The operator of a blast cabinet works a pedal in the knee space between the two legs of its stand. This part ties the legs together at the front and holds the pedal's hinge. Origin: middle of the knee space, at its front, on the floor.

- 150 a year
- Legs: flat faces at x -337.5 and +337.5, each 25 deep from the front
- Hinge: a flat leaf 330 long lies on top at z 25, with its pin at y 24, z 28. M4 screws pass it at y 12, x ±45 and ±135. The leaf must lie flat and come off from above
- Pedal base: a flange 220 wide and 14 high is fixed to the rear face at y 25
- Foot force up to 100 N
- A sideways push of 500 N on the machine may pass from leg to leg
- Stands on a level floor, among grit

Flat faces are needed on top, behind and at both ends, and square tube has them all. I saw 25 x 25 x 2 S235 to 675, weld it between the legs and powder coat it with the stand. At a hinge screw about 160 mm² of steel is left, so 500 N from leg to leg is 500 / 160 = 3.1 MPa.

The hinge screws are the harder point. A 2 mm wall holds under three turns of M4, and nobody can reach a nut inside the closed tube. So the top wall gets four holes of 6 for blind rivet nuts. Each is countersunk to 8, so that the nut's head sinks flush and the hinge leaf lies flat. The holes go through the top wall only and leave the underside whole.

The part in OpenSCAD (millimetres):

```openscad
// Front rail.

$fn = 96;

W = 1070;
T = 2;
WIDE_LEG = 220;
NARROW_LEG = 175;
KNEE_SPACE = W - WIDE_LEG - NARROW_LEG;
RAIL = 25;
PEDAL_PIN = [24, 28];
PIANO_HOLES = 12;
HINGE_SCREWS = [for (x = [-135, -45, 45, 135]) [x, PEDAL_PIN[0] - PIANO_HOLES]];
RIVET_NUT_D = 6;
RIVET_NUT_HEAD = 8;
eps = 0.01;

module oblong(w, h, r) {
    offset(r = r)
        square([w - 2 * r, h - 2 * r], center = true);
}

module box_section(w, h, wall = T) {
    difference() {
        oblong(w, h, 2 * wall);
        oblong(w - 2 * wall, h - 2 * wall, wall);
    }
}

// A hole down from z = 0, with a 90 degree countersink.
module countersink_hole(r, head_r, depth) {
    rotate_extrude()
        polygon([
            [0, -depth],
            [r, -depth],
            [r, r - head_r],
            [head_r + eps, eps],
            [0, eps]
        ]);
}

difference() {
    rotate([90, 0, 90])
        linear_extrude(height = KNEE_SPACE, center = true)
            translate([RAIL / 2, RAIL / 2])
                box_section(RAIL, RAIL);

    // for rivet nuts
    for (spot = HINGE_SCREWS)
        translate([spot[0], spot[1], RAIL])
            countersink_hole(RIVET_NUT_D / 2, RIVET_NUT_HEAD / 2, 2 * T);
}
```
